This is the lower body of a walking toy. It carries six hip pins round a moving linkage. Datum: the vertical centre axis, with heights above the floor and angles from the front.

- Hip pins 2 × 18 mm lie tangentially at radius 30.7, height 56.5, every 60° from 0°. A cover closes on them from above at that height. Links 9.4 wide swing on them.
- The cover is fixed at radius 28.8, at 30°, 150°, 210° and 330°, height 66.1. At 90° and 270° it clamps gearbox wings at height 64.3.
- A lamp bowl with a 51.1 mm flange is fixed below, at height 24.5, radius 28.2, at 90°, 210° and 330°. The flange reaches up inside to height 26. It has round notches of 6.4 mm at radius 28.2, every 60° from 30°, and one 5 mm wide at 90°, in to radius 23.6.
- The linkage sweeps 33.6 mm across at its front and rear ends, 46.1 within 2.3 mm of the 90° and 270° lines, 46.8 at the 120° and 300° hips, and 43.2 fore and aft (43.8 at height 53), from height 27.5 up. Below height 29.5 its front and rear ends, arms aside, stay within radius 25.
- Its arms leave at every hip, sweeping up to 5.3 mm each side, heights 27.5 to 45.
- A four-core lamp lead descends at 90°.
- Each hip takes up to 45 N radially.
- 300,000 a year, indoor use.

Six arms must leave through the wall, so the body becomes an open basket: a ring at the bottom, panels at the top and six posts between the legs.

At 300,000 a year it is moulded in ABS, and the windows should need no slides. The outside of the ring and the inside of the panels therefore lie on one 3° cone, where core and cavity meet. The ring is notched under each arm.

The posts stand at the fixing angles and take thread-forming screws from above, three of them also from below, in 1.9 mm holes. Flats inside the front and rear posts, 22.2 mm from the centre at their foot and 22.5 at height 53, leave the linkage 0.6 mm at each end of its travel.

The hip pins lie in half grooves in the top edge, 18.7 mm long, so they drop in and the cover traps them. Pads beside each 10 mm slot support their ends. Two ribs on the 90° post leave a 1.6 mm channel for the lead.

The part in CadQuery (millimetres):

```python
"""Lower chassis."""

import math
import cadquery as cq

RIB_DRAFT = 0.7
SHUT_LEAN = 3
PILOT_D = 1.9
BOSS_D = 4.8
PIN_D = 2
PIN_ROOM = 18.7
HIP_R = 30.7
HIP_Z = 56.5
LEG_ANGLES = [0, 60, 120, 180, 240, 300]  # from the front, by the left side
BASKET_LOW, RING_TOP, PANEL_LOW, RING_IN, RING_OUT, POST_LOW_R, POST_R = 24.5, 29.5, 42, 25.7, 27.6, 28.2, 28.8
CHASSIS_R, LEG_SLOT, CHEEK_OUT = 32.4, 10, 10.6
WING_Z = 64.5
DECK_Z = 66.1
POST_FLAT_Y = 22.2  # flats inside the front and rear posts, between which the linkage plates circle
CHANNEL_X = 23.8
CHANNEL_W = 1.6
LENS_T = 1.5
BUTTRESS_X = 16.8


def around(radius, degrees, z=0):
    """A point so many degrees round from the front."""
    a = math.radians(degrees - 90)
    return cq.Vector(radius * math.cos(a), radius * math.sin(a), z)


Z = cq.Vector(0, 0, 1)
SHUT_SLOPE = math.tan(math.radians(SHUT_LEAN))


def peg(start, way, length, d, draft=RIB_DRAFT):
    """A round pin, boss or hole from start along way, narrowing by draft."""
    return cq.Solid.makeCone(d / 2, d / 2 - length * math.tan(math.radians(draft)), length, start, way)


def pilot(start, way, length):
    """The cored hole of a thread-forming screw."""
    return peg(start, way, length, PILOT_D)


def whole(half):
    """An outline from its right half."""
    return [*half, *[(-a, b) for a, b in half[::-1] if a]]


def turned(profile):
    """The profile (radius, height), turned about the Z axis."""
    return cq.Workplane("XZ").polyline(profile).close().revolve(360, (0, 0, 0), (0, 1, 0))


def spun(shape):
    """The shape, repeated at every leg."""
    copies = cq.Workplane()
    for a in LEG_ANGLES:
        copies = copies.add(shape.rotate((0, 0, 0), (0, 0, 1), a))
    return copies


POST_ANGLES = [a + 30 for a in LEG_ANGLES]


def basket_r(z):
    """The outside of the ring and the inside of the panels lie on one cone, on which the mould shuts in the windows."""
    return RING_OUT + (z - BASKET_LOW) * SHUT_SLOPE


def post_top(angle):
    return DECK_Z if angle % 90 else WING_Z - 0.2


basket_room = turned([(0, BASKET_LOW - 1), (basket_r(BASKET_LOW - 1), BASKET_LOW - 1), (basket_r(HIP_Z + 1), HIP_Z + 1), (0, HIP_Z + 1)])

hip_groove = (
    cq.Workplane("YZ", origin=(-PIN_ROOM / 2, -HIP_R, HIP_Z))
    .circle((PIN_D + 0.05) / 2)
    .extrude(PIN_ROOM)
)

# Pads each side of a leg slot, round the ends of the hip pin.
hip_cheeks = (
    cq.Workplane("XY", origin=(0, 0, HIP_Z))
    .polyline([(LEG_SLOT / 2 - 1, -28.7), (CHEEK_OUT, -27.6), (CHEEK_OUT, -32.6), (LEG_SLOT / 2 - 1, -33.2)])
    .close()
    .extrude(-4.5, taper=14)
)

window = (
    cq.Workplane("XZ", origin=(0, -23, 0))
    .polyline(whole([(12, PANEL_LOW - 1), (LEG_SLOT / 2 + 0.3, PANEL_LOW + 6), (LEG_SLOT / 2, HIP_Z + 1)]))
    .close()
    .extrude(12)
)
ring = turned([(RING_IN, BASKET_LOW), (RING_OUT, BASKET_LOW), (basket_r(RING_TOP), RING_TOP), (RING_IN + 0.1, RING_TOP)])
ring_notch = (
    cq.Workplane("XZ", origin=(0, -23, 0))
    .polyline(whole([(LEG_SLOT / 2 + 0.5, RING_TOP - 2.4), (LEG_SLOT / 2 + 2.5, RING_TOP + 1)]))
    .close()
    .extrude(12)
)

basket = (
    turned([(0, PANEL_LOW), (basket_r(PANEL_LOW) + 1.7, PANEL_LOW), (CHASSIS_R, HIP_Z), (0, HIP_Z)])
    .union(spun(hip_cheeks))
    .union(spun(hip_cheeks.mirror("YZ")))
    .cut(basket_room)
    .cut(spun(window))
    .union(ring)
    .cut(spun(ring_notch))
)

plate_h = HIP_Z - BASKET_LOW
plate_grow = plate_h * math.tan(math.radians(0.55))
plate_room = (
    cq.Workplane("XY", origin=(0, 0, BASKET_LOW + LENS_T + plate_h))
    .rect(2 * (BUTTRESS_X + plate_grow), 2 * (POST_FLAT_Y + plate_grow))
    .extrude(-plate_h, taper=0.55)
)

for angle in POST_ANGLES:
    foot, head = around(POST_LOW_R, angle, BASKET_LOW), around(POST_R, angle, HIP_Z)
    inner, outer = (
        cq.Workplane(
            obj=cq.Solid.makeLoft(
                [cq.Wire.makeCircle(BOSS_D / 2 + more, end, Z) for end, more in zip((foot, head), grow)], True
            )
        )
        for grow in ((0.65, 0), (-0.15, 0.5))
    )
    # each side of a post has its own draft
    basket = basket.union(inner.intersect(basket_room).cut(plate_room)).union(outer.cut(basket_room))
    top = post_top(angle) - HIP_Z
    basket = (
        basket.union(peg(head, Z, top, BOSS_D - 0.04, 0.6))
        .cut(pilot(head + Z * top, Z * -1, 9))
        .cut(pilot(foot, Z, 9))
    )

channel_end = POST_LOW_R - 0.8
channel = (
    cq.Workplane("XY", origin=((CHANNEL_X + channel_end) / 2, 0, BASKET_LOW))
    .pushPoints([(0, hand * (CHANNEL_W + 1.5) / 2) for hand in (1, -1)])
    .rect(channel_end - CHANNEL_X, 1.5)
    .extrude(HIP_Z - 2 - BASKET_LOW, taper=0.55)
)
basket = basket.union(channel).cut(spun(hip_groove))

result = basket
```
